While a breaker truck is racked, the latches of its cross beam must not be drawn, and this sliding part blocks a latch bar as soon as the truck's front wall moves away. With the wall's face as x = 0 in the parked position, a fixed guide with an 8.2 mm bore lies from x 26 to 46 and the latch bar from 46.5 to 52.5, with a keyhole: a round of 10.6, from which a slot 6.6 wide runs sideways; in front follows the beam's face, 53 to 57, with a slot 10.5 wide. Parked, the wall must hold the part so that the bar slides freely; otherwise a spring, bore 9 and 22 long between x 4 and the guide, pushes it back, and it must hold the bar against a hand's 300 N. Two per truck make 800 a year.

The keyhole asks for two diameters: a neck that lets the slot pass, and a head that fills the round. So this is a stepped pin, 59.5 mm long, turned from bright C45 bar and zinc plated.

Parked, its rounded tip rests on the wall, and a Ø6 neck from 43.5 to 55.5 stands in the bar with 3 mm to spare in front and behind. When the wall leaves, the spring draws the pin back 9.5 mm, until its Ø10 head sits on the guide. The head then fills the keyhole over 3.5 mm of the bar's thickness. It also passes the 10.5 slot in the beam, so the pin goes in from the front.

The Ø8 shank slides in the guide, and a groove at 3.25 to 4 takes a clip for the spring. With 300 N on the head, 14 mm in front of the shank, the neck sees 300 × 14.25 / 21.2 = 200 MPa, which C45 bears.

The part in build123d (millimetres):

```python
"""Latch lock pin. The truck's front wall holds its head out of the latch bar's keyhole; once the truck leaves the parked position, the beam can't be unlatched.
Drawn along Z: its z is the brief's x in the parked position, with the tip on the wall's face at z = 0. The constants count x from the truck's origin, where that face lies at recess_x.
"""

from build123d import *

wall_t = 4
recess_x = 248
beam_front = 305
beam_web = beam_front - wall_t
lock_guide_size = 20
lock_guide_front = beam_web - 7
lock_spring_l = 22
lock_pin_margin = 2.5
lock_clip_x = lock_guide_front - lock_guide_size - lock_spring_l


def turn(*corners, mode=Mode.ADD):
    """Revolves an outline of (radius, z) corners about Z."""
    revolve(Plane.XZ * outline(*corners), Axis.Z, mode=mode)


def outline(*corners):
    """A polygon; a third number rounds that corner."""
    face = Face(Wire.make_polygon([c[:2] for c in corners]))
    for u, v, r in (c for c in corners if len(c) == 3):
        face = face.fillet_2d(r, [face.vertices().sort_by_distance((u, v, 0))[0]])
    return Sketch([face if face.normal_at().Z > 0 else -face])


clip, neck, head = lock_clip_x - recess_x, lock_guide_front - lock_pin_margin - recess_x, beam_web + lock_pin_margin - recess_x
with BuildPart() as part:
    turn((0, 0), (4, 0, 1.5), (4, clip - 0.75), (3, clip - 0.75), (3, clip), (4, clip), (4, neck), (3, neck), (3, head), (5, head),
         (5, head + wall_t - 0.5), (4.5, head + wall_t), (0, head + wall_t))

result = part.part
```
